Two people lift a protective cover off a satellite's solar wing and carry it upright. The cover needs grips, four on each of two covers, so eight a year.

The datum is the cover's outer face.
- The cover is a 3 mm aluminium sheet. Its back can be reached for screws before it is fitted. You may choose where its holes go.
- A gloved hand needs 95 mm of width and 27 mm of depth behind the grip.
- Nothing may stand more than 60 mm off the sheet.

The cover weighs 19 kg. Assume that two grips carry it all, with a jerk that doubles the load: 200 N each, along the sheet and square to the grip, or straight out from it. It is used in a clean room next to bare solar cells, so no sharp edges and nothing that sheds or works loose.

A round bar bent to a U has no sharp edges, and only its two screws could work loose. I bend it from 10 mm aluminium 6061 rod in the softer T4 temper, then age it to T6, because the hard alloy might crack at a 15 mm bend.

The legs stand 115 mm apart and the grip's middle is 35 mm off the sheet. A hand gets 105 mm of width and 30 mm of depth. The top is at 40 mm.

Each leg is tapped M5, 12 mm deep, for a screw through the sheet from behind. Both screws are set with thread lock, so that none drops beside the cells or lets a grip go. This bore is also the weakest place. With 200 N along the sheet, each leg bends with 100 x 35 = 3,500 N mm. A 10 mm bar with a 5 mm hole has 92 mm³, so the stress is 38 MPa, against a yield of about 275.

The model, in CadQuery:

```python
"""Cover handle."""

import cadquery as cq

HANDLE_SPAN = 115
HANDLE_RISE = 35
HANDLE_D = 10
HANDLE_BEND = 15

half = HANDLE_SPAN / 2

path = (
    cq.Workplane("XZ")
    .moveTo(-half, 0)
    .lineTo(-half, HANDLE_RISE - HANDLE_BEND)
    .tangentArcPoint((HANDLE_BEND, HANDLE_BEND))
    .lineTo(half - HANDLE_BEND, HANDLE_RISE)
    .tangentArcPoint((HANDLE_BEND, -HANDLE_BEND))
    .lineTo(half, 0)
    .wire()
)
handle = cq.Workplane("XY").moveTo(-half, 0).circle(HANDLE_D / 2).sweep(path)

holes = cq.Workplane("XY").pushPoints([(-half, 0), (half, 0)]).circle(5 / 2).extrude(12)

result = handle.cut(holes)
```
